Design the rear shell of a toy's hand control. Heights are from its foot, depths from the seam, where it meets a head and a cell cover: 126 mm high and 65 mm wide, with ears 82 mm across between 91 and 111 mm. Two C cells (26.2 x 50 mm), or AA cells (14.5 x 50.5 mm), stand 13.6 mm either side of the middle, from 20 to 70 mm, and press on terminals at their top; a reversed cell mustn't reach the left one, plus. A spring link joins the cells at their foot: its back stands against a wall at 10.8 mm, and a 2.2 x 6.5 mm screw holds it on the middle line at 15.8 mm, 9.6 mm behind the seam. A 1.6 mm circuit board lies from 74 to 123.6 mm, its back 6.9 mm in front of the seam, slotted for lever supports. Two 2.2 mm screws at 85 and 101 mm clamp it to the head. Two levers turn on 3 mm trunnions 16 mm in front of the seam at 101 mm, centred 6.3 and 21.7 mm either side of the middle; a hard thumb loads each trunnion with 17 N. The cover latches at the foot by finger. A ribbon of four 1.2 mm cores leaves at the middle of the top, pinched in the seam. Depth behind the seam: 20 mm at most. 30,000 a year.

One ABS moulding does the work of shell, cell holder and frame. The wall is 1.8 mm and the depth 17.5 mm. Two cross ribs are cut to a 13.25 mm radius for C cells, with 7.4 mm nests below them for AA cells. A wall behind the terminals takes the cells' push. Two ribs stand 0.9 mm in front of the plus terminal, so a pip reaches it and a flat end doesn't. Plus and minus signs are moulded in the bay.

Screw posts rise to the board's back, so the same two screws clamp board and head. Four cradles pass through the board's slots to the trunnions. They stand about 32 mm tall, so each is 7.8 mm deep at its root along the thumb's push: 17 N x 32 mm / 24 mm³ = 23 MPa. A cross wall stiffens the inner two sideways.

Eight small keys locate the other shells. Everything draws from the seam except the latch's window in the foot, which takes the mould's one slide.

CAD program (CadQuery, mm):

```python
"""Box back: x across from the middle, y up from the foot, z from the seam toward the thumbs."""

from math import radians, sin, tan
import cadquery as cq

SIDES = (-1, 1)  # left, right
RIB_DRAFT = 0.6
PLAY = 0.2
SMALL_HOLE = 2.4
SMALL_PILOT = 1.7
BOX_HEIGHT, BOX_HALF, BOX_FLAT, BOX_FACE, BOX_SIDE, BOX_WALL = 126, 32.5, 16.5, 17.5, 9, 1.8
HEAD_Y, EAR_Y, EAR_HALF, EAR_SIDE, COVER_TOP = (85, 117), (91, 111), 41, 7, 79
LEVER_X = 14
LEVER_Y = 101
LEVER_Z = 16
LEVER_HALF = 6.5
TRUNNION_D = 3
CRADLE_RIB = 1.8
EAR_GROOVES = [LEVER_Y + (k - 2.5) * 3.3 for k in range(6)]
BOARD_Y = (74, 123.6)
BOARD_TOP = 8.5
BOARD_T = 1.6
BOARD_UNDER = BOARD_TOP - BOARD_T
BOX_SCREWS, BOX_SEAT = [(0, 85), (0, LEVER_Y)], 5.3
CONTACT_T = 0.5
CELL_D, CELL_LENGTH, CELL_X, CELL_TOP, CELL_RIBS = 26, 50, 13.6, 70, (32, 58)  # IEC R14
AA_NEST = (7.4, -8)  # IEC R6
CELL_STOPS, STOP_Z = {-1: 19, 1: 20.4}, (-10.7, 7.4)  # for the flat end of one cell and the shoulder of the other; in the back and in the cover
TERMINAL_WIDTH = 8
TERMINAL_GAP = 1
GUARD_PROUD = 0.9
LINK_T = 0.3
LINK_R = 0.9
LINK_Z = (-8, 4.5)
LINK_RUN = [(4, 6), (18.9, 84), (1.5, 70), (9.6, 45), (2.5, 0)]  # each wing folds back over itself to its cell
LINK_SEAT = -9.6
LINK_HOLE_Y = 5
LATCH_HALF = 7.5
LATCH_CATCH = -3
LATCH_END = -6
LATCH_STOP = 5
RIM_RAMP = (0.6, -1.7)
WIRE_D, CABLE_GRIP = 1.2, 0.95  # ribbon of 26 AWG, and the gap in the seam that pinches it, half of it in this part


def boss(d, z0, z1, at):
    """A round boss or pocket: d across at z0, narrowing toward z1."""
    height = z1 - z0
    return cq.Workplane(obj=cq.Solid.makeCone(d / 2, d / 2 - height * tan(radians(RIB_DRAFT)), height, cq.Vector(at[0], at[1], z0)))


def block(x, y, z0, z1, draft=RIB_DRAFT):
    """A rectangular pad or pocket over the spans x and y, narrowing from z0 to z1."""
    middle = (sum(x) / 2, sum(y) / 2, z0)
    return cq.Workplane("XY", origin=middle).rect(abs(x[1] - x[0]), abs(y[1] - y[0])).extrude(z1 - z0, taper=draft)


def across(profile, y):
    return cq.Workplane("XZ", origin=(0, y[0], 0)).polyline(profile).close().extrude(y[0] - y[1])


def about(middle, half):
    return middle - half, middle + half


def both_sides(half):
    return half + [(-x, z) for x, z in half[::-1]]


def box_body(inset):
    """The front half of the box, or with an inset the room in it."""
    slant = 1.12 * inset
    low = -1 if inset else 0
    ears = [(BOX_HALF - 0.5 - inset / 3, HEAD_Y[0] + inset), (EAR_HALF - inset, EAR_Y[0] + inset / 2), (EAR_HALF - inset, EAR_Y[1] - inset / 2), (BOX_HALF - 0.5 - inset / 3, HEAD_Y[1] - inset)]
    head = (
        cq.Workplane("XY", origin=(0, 0, low))
        .polyline(both_sides(ears))
        .close()
        .extrude(BOX_FACE - inset - low, taper=1.5)
        .intersect(across(both_sides([(EAR_HALF, low), (EAR_HALF, EAR_SIDE - slant), (BOX_FLAT - 4, BOX_FACE + 1.8 - slant)]), (0, BOX_HEIGHT)))
    )
    return (
        block(about(0, BOX_HALF - inset), (inset, BOX_HEIGHT - inset), low, BOX_FACE - inset)
        .intersect(across(both_sides([(BOX_HALF, low), (BOX_HALF, BOX_SIDE - slant), (BOX_FLAT - 4, BOX_FACE + 2.1 - slant)]), (0, BOX_HEIGHT)))
        .union(head)
    )


def box_grooves():
    """Two long grooves beside the flat, and six on each ear."""
    grooves = cq.Workplane("XY")
    for way in SIDES:
        grooves = grooves.union(across([(way * (BOX_FLAT + dx), BOX_FACE + dz) for dx, dz in ((-0.7, 1), (-0.35, -0.55), (0.35, -0.55), (0.7, 1))], (-1, BOX_HEIGHT + 1)))
        for y in EAR_GROOVES:
            profile = [(way * x, z) for x, z in ((33, 12), (33.2, 9.55), (42, 5.75), (42, 12))]
            wedge = block((way * 31, way * 44), about(y, 0.85), 12, 4)
            grooves = grooves.union(across(profile, about(y, 1.85)).intersect(wedge))
    return grooves


def cell_ribs(stop):
    """Cradles for two C cells, with nests for two AA cells in the back, and the stops that catch a cell before it overbends the link."""
    ribs = cq.Workplane("XY")
    for y in CELL_RIBS:
        ribs = ribs.union(block(about(0, BOX_HALF), about(y, 0.65), BOX_FACE, 7))
    for r, z in ((CELL_D / 2 + 0.25, 0), (AA_NEST[0], -AA_NEST[1])):
        ribs = ribs.cut(cq.Workplane("XZ").pushPoints([(-CELL_X, z), (CELL_X, z)]).circle(r).extrude(-COVER_TOP))
    for way, y in CELL_STOPS.items():
        ribs = ribs.union(block(about(way * CELL_X, 6), (y - 1.4, y), BOX_FACE, stop))
        ribs = ribs.union(block(about(way * CELL_X, 0.65), (1, y - 1), BOX_FACE, stop))
    return ribs


CRADLES = [way * (LEVER_X + side * (LEVER_HALF + 0.3 + CRADLE_RIB / 2)) for way in SIDES for side in SIDES]
# the wing reaches farthest in its last bend, where it has turned by 180 degrees
LINK_HEADINGS = [sum(angle for _, angle in LINK_RUN[:k]) for k in range(4)]
LINK_REACH = 2 * (LINK_R + LINK_T) + sum(length * sin(radians(heading)) for (length, _), heading in zip(LINK_RUN, LINK_HEADINGS))
LINK_Y = CELL_TOP - CELL_LENGTH - LINK_REACH
TERMINAL_HIGH = BOARD_UNDER - TERMINAL_GAP - 2 * CONTACT_T

room = box_body(BOX_WALL).cut(cell_ribs(-STOP_Z[0]))
back = box_body(0).cut(room).cut(box_grooves()).mirror("XY")

floor = BOX_WALL - BOX_FACE - 0.6
inside = block(about(0, 21), (CELL_TOP + CONTACT_T - 0.1, CELL_TOP + CONTACT_T + 1.5), floor, TERMINAL_HIGH)  # backs the terminals
for way in SIDES:  # only a cell's pip passes between these to the plus terminal
    inside = inside.union(block(about(way * (TERMINAL_WIDTH / 2 + 0.9) - CELL_X, 0.8), (CELL_TOP - GUARD_PROUD, CELL_TOP + 1), floor, TERMINAL_HIGH))
for way in SIDES:  # plus and minus on the bay's floor
    for y, plus in ((CELL_TOP - 6, way < 0), (CELL_TOP - CELL_LENGTH + 6, way > 0)):
        inside = inside.union(block(about(way * 12, 3), about(y, 0.7), floor, floor + 0.95, draft=10))
        if plus:
            inside = inside.union(block(about(way * 12, 0.7), about(y, 3), floor, floor + 0.95, draft=10))
inside = inside.union(block(about(0, LINK_RUN[0][0]), (LINK_Y - 1.7, LINK_Y + 0.08), floor, LINK_Z[1]))
inside = inside.union(block(about(0, 0.8), (LATCH_STOP, LINK_Y - 1), floor, LATCH_CATCH))  # stops the latch before it is overbent
inside = inside.union(boss(4.6, floor, LINK_SEAT, (0, LINK_Y + LINK_HOLE_Y)))
for at in BOX_SCREWS:
    inside = inside.union(boss(7.4, floor, BOARD_UNDER, at))
inside = inside.union(block(about(0, CRADLES[2]), about(LEVER_Y, 1), floor, BOARD_UNDER - 1))
for x in CRADLES:
    inside = inside.union(block(about(x, CRADLE_RIB / 2 + 0.3), about(LEVER_Y, 3.9), floor, LEVER_Z))
for way in SIDES:
    for y in (BOARD_Y[0] + 4, BOARD_Y[1] - 4):  # rests for the board's corners
        inside = inside.union(block((way * 21.4, way * 23.4), about(y, 2.5), floor, BOARD_UNDER))
    for y in (12, 45, 82, 121):  # keys that locate cover and head
        inside = inside.union(block((way * (BOX_HALF - BOX_WALL - 1.5), way * (BOX_HALF - BOX_WALL + 0.4)), about(y, 0.75), floor, 0))
        inside = inside.union(block((way * (BOX_HALF - BOX_WALL - 1.3), way * (BOX_HALF - BOX_WALL - 0.1)), about(y, 0.58), 0, 1.5, draft=3))
above = cq.Workplane("XY").box(2 * EAR_HALF, BOX_HEIGHT, LEVER_Z + 1, centered=(True, False, False))
inside = inside.intersect(box_body(BOX_WALL / 2).mirror("XY").union(above))
back = back.union(inside)

for at in BOX_SCREWS:
    back = back.cut(boss(5, -BOX_FACE, BOX_SEAT, at))
back = back.cut(cq.Workplane("XY", origin=(0, 0, BOX_SEAT)).pushPoints(BOX_SCREWS).circle(SMALL_HOLE / 2).extrude(BOARD_UNDER - BOX_SEAT))
back = back.cut(cq.Workplane("XY", origin=(0, LINK_Y + LINK_HOLE_Y, floor)).circle(SMALL_PILOT / 2).extrude(LINK_SEAT - floor))
back = back.cut(cq.Workplane("YZ", origin=(-EAR_HALF, LEVER_Y, LEVER_Z)).circle((TRUNNION_D + PLAY) / 2).extrude(2 * EAR_HALF))
back = back.cut(
    cq.Workplane("XZ", origin=(0, -1, (LATCH_CATCH + LATCH_END - 0.4) / 2))
    .rect(2 * LATCH_HALF + 1, LATCH_CATCH - LATCH_END + 0.6)
    .extrude(-(BOX_WALL + 2), taper=RIB_DRAFT)
)
back = back.cut(  # leads the latch's point in
    cq.Workplane("YZ")
    .polyline([(RIM_RAMP[0], 0), (BOX_WALL + 0.1, RIM_RAMP[1]), (BOX_WALL + 0.1, 0)])
    .close()
    .extrude(LATCH_HALF + 0.5, both=True)
)
back = back.cut(block(about(0, 2 * WIRE_D + 0.2), (BOX_HEIGHT - 3, BOX_HEIGHT + 1), 0, -CABLE_GRIP / 2))

result = back
```
